A coil spring keeps each rubber track of a slope mower tight by pushing the front idler's slide forward. When a stone gets into the track the idler may move back 14 mm and no more, or the track jumps its sprocket. This part sets that limit and centres the spring.

Datum is the slide's end plate, 30 × 30 mm and 4 mm thick, with a 20.4 mm hole on the axis. An M16 rod runs through along the axis, and the slide moves over it. The spring is 36 mm outside, of 6.5 mm wire, and 115 mm long as fitted. A 35 mm washer on the rod backs its far end.

The spring pushes with 1.74 kN, 2.64 kN after recoil. Hard reversing puts 3.5 kN in all on the slide. Wet and muddy; 600 a year.

The stop goes where there is room already, between the rod and the spring's 23 mm inside. A stem 22 mm outside with a 17 mm bore leaves 0.5 mm all round on both sides, so it slides over the rod and keeps the spring straight.

Its length is the function: 115 − 14 = 101 mm from the spring's seat. After 14 mm it meets the washer and the idler stops. Even if it took the full 3.5 kN, its 153 mm² would see 23 MPa, so S235 is enough.

A flange of 35 × 5 mm seats the spring and spreads its force over the end plate. Below it a pilot, 20 mm across and 3 mm long, drops into the plate's hole and stays short of the far face.

It is turned from bar in one piece. At 109 mm the bore is drilled from both ends. Zinc plating adds little to the small gaps.

The model, in build123d:

```python
"""Recoil sleeve. z = 0 is the face of the slide's end plate; the stem points to -z, the pilot to +z."""

from build123d import *

TENSION_SPRING = (6.5, 36, 115, 142, 11)
RECOIL = 14
SPRING_WASHER = (17, 35, 5)  # for M16: bore, outside, thickness
RECOIL_SLEEVE = [(22, TENSION_SPRING[2] - RECOIL), SPRING_WASHER[1:], (20, 3)]  # stem, flange under the spring, pilot in the slide's end plate: diameter and length
BUSH_EDGE = 0.3


def turned(*profile):
    """A body of revolution about z, from (radius, z) corners."""
    with BuildPart() as piece:
        with BuildSketch(Plane.XZ):
            Polygon(*profile, align=None)
        revolve(axis=Axis.Z)
    return piece.part


def stepped(steps, z=0, edge=0.5):
    """The outside of a turned piece, from (diameter, length) steps, with every outer edge broken."""
    corners = []
    for k, (d, length) in enumerate(steps):
        low, high = (k == 0 or steps[k - 1][0] < d), (k == len(steps) - 1 or steps[k + 1][0] < d)
        corners += [(d / 2 - edge, z), (d / 2, z + edge)] if low else [(d / 2, z)]
        z += length
        corners += [(d / 2, z - edge), (d / 2 - edge, z)] if high else [(d / 2, z)]
    return corners


def led_in(bore, z0, z1, edge=0.5):
    """A bore with a chamfer at each mouth, from the top down."""
    return [(bore / 2 + edge, z1), (bore / 2, z1 - edge), (bore / 2, z0 + edge), (bore / 2 + edge, z0)]


steps = RECOIL_SLEEVE
bore = SPRING_WASHER[0]
z = -sum(length for _, length in RECOIL_SLEEVE[:2])
edge = BUSH_EDGE

outside = stepped(steps, z, edge)
top = outside[-1][1]

result = turned(*outside, *(led_in(bore, z, top, edge) if bore else [(0, top), (0, z)]))
```
